Each swinging head has two identical sides, so four are made a year. The datum is the swing shaft, 22 mm across at this seat, with a 6 mm key standing 2.5 mm proud toward the rear. Front and rear plates lie against this part 41.3 mm from the axis. Their M5 screws enter 12.7 mm above and 76.2 mm below the axis at the front, and level with it and 76.2 mm below at the rear. A fixed rubber stop, 15 mm across, stands 33 mm below the axis and must end the swing at 45 degrees each way with up to 500 N. On one side a hanging bar is fixed by two M6 screws, 10 mm either side of centre and 85.7 mm down, and a 6 mm dowel 52 mm down. A magnet pulls the bar 332 mm below the axis: with 57 N at the longest backswing, and with up to 250 N, its full pull, when the head is forced off it.

The edge screws decide the thickness: 12.7 mm of 6061 gives M5 threads metal on both sides. The plate is 82.55 mm wide to fill the space between its neighbours, and 127 mm high, milled in one outline.

An arc slot 18 mm wide lets the 15 mm stop pass with 1.5 mm each side; only its ends touch, at 45 degrees. Between the shaft's bore and the slot 13 mm remains.

The bore has a keyway 2.8 mm deep, which clears the key's top by 0.3 mm. The M5 threads run 15 mm in from the edges.

The dowel fixes the bar's place, so the M6 screws only have to stop it turning: 250 × 280 / 33.7 = 2080 N at the magnet's full pull. Tightened to 9 kN each, they hold 2 × 9000 × 0.15 = 2700 N by friction. The dowel's hole is blind, 8.5 mm deep. Both sides get the bar's holes, so one program makes either.

The model, in CadQuery:

```python
"""Side plate."""

import math
import cadquery as cq

PITCH = {3: 0.5, 4: 0.7, 5: 0.8, 6: 1, 8: 1.25, 10: 1.5, 12: 1.5, 16: 1.5, 17: 1}
CORE = {3: 2.5, 4: 3.3, 5: 4.2, 6: 5, 8: 6.8, 10: 8.5, 12: 10.5, 16: 14.5}
CLEAR = {3: 3.4, 4: 4.5, 5: 5.5, 6: 6.6, 8: 8.5}
RUN_OUT = 3  # pitches drilled past a blind thread
LEAD_IN = 0.5
PLATE = 12.7
SEAT_D = 22
KEY_W = 6
KEYWAY_DEPTH = 2.8
SWING = 45
BUMPER_Y = -33
BUMPER_D = 15
SWING_SLOT_W = 18
HEAD_H = 127
HEAD_TOP = 31.75
HEAD_SCREW_IN = 19.05
HEAD_THREAD = 15
ARM_GAP = 101.6
ARM_SEAT_DEPTH = 3.175
SIDE_W = ARM_GAP + 2 * ARM_SEAT_DEPTH - 2 * PLATE
HEAD_MID = HEAD_TOP - HEAD_H / 2
HEAD_SCREW_YS = (HEAD_TOP - HEAD_SCREW_IN, HEAD_TOP - HEAD_H + HEAD_SCREW_IN)
REAR_SCREW_YS = (0, HEAD_SCREW_YS[1])  # the upper one passes between two holes in the rear plate's end
BAR_HOLES = [(side * 10, -85.7) for side in (-1, 1)]
BAR_PIN_Y = -52
BAR_PIN_HOLE = 6.02
BAR_PIN_DEPTH = 8.5


def blind_thread(part, plane, points, d, depth):
    """At the points on the plane: a thread at its major diameter, and its tap drill's hole."""
    return (
        part.copyWorkplane(cq.Workplane(plane))
        .pushPoints(points)
        .hole(d, depth)
        .pushPoints(points)
        .hole(CORE[d], depth + RUN_OUT * PITCH[d])
    )


def arc_slot(radius, start, end, width, height):
    def polar(r, angle, ahead=0):
        a = math.radians(angle)
        return (r * math.cos(a) - ahead * math.sin(a), r * math.sin(a) + ahead * math.cos(a))

    inner, outer = radius - width / 2, radius + width / 2
    middle = (start + end) / 2
    return (
        cq.Workplane("XY")
        .moveTo(*polar(outer, start))
        .threePointArc(polar(outer, middle), polar(outer, end))
        .threePointArc(polar(radius, end, width / 2), polar(inner, end))
        .threePointArc(polar(inner, middle), polar(inner, start))
        .threePointArc(polar(radius, start, -width / 2), polar(outer, start))
        .close()
        .extrude(height)
    )


def swing_slot():
    """Its ends meet the bumper; its sides stand clear of it."""
    play = math.degrees((SWING_SLOT_W - BUMPER_D) / 2 / -BUMPER_Y)
    return arc_slot(-BUMPER_Y, 270 - SWING + play, 270 + SWING - play, SWING_SLOT_W, PLATE)


plate = (
    cq.Workplane("XY")
    .moveTo(0, HEAD_MID)
    .rect(SIDE_W, HEAD_H)
    .extrude(PLATE)
    .faces(">Z")
    .workplane(origin=(0, 0, 0))
    .hole(SEAT_D)
    .edges("%CIRCLE")
    .chamfer(LEAD_IN)
)
keyway = cq.Workplane("XY").box(SEAT_D / 2 + KEYWAY_DEPTH, KEY_W, PLATE, centered=(False, True, False))
plate = plate.cut(swing_slot()).cut(keyway)

plate = (
    plate.faces(">Z")
    .workplane(origin=(0, 0, 0))
    .pushPoints(BAR_HOLES)
    .hole(CLEAR[6])
    .moveTo(0, BAR_PIN_Y)
    .hole(BAR_PIN_HOLE, BAR_PIN_DEPTH)
)

for side, ys in ((-1, HEAD_SCREW_YS), (1, REAR_SCREW_YS)):  # front, rear
    edge = cq.Plane(origin=(side * SIDE_W / 2, 0, PLATE / 2), xDir=(0, 1, 0), normal=(side, 0, 0))
    plate = blind_thread(plate, edge, [(y, 0) for y in ys], 5, HEAD_THREAD)

result = plate
```
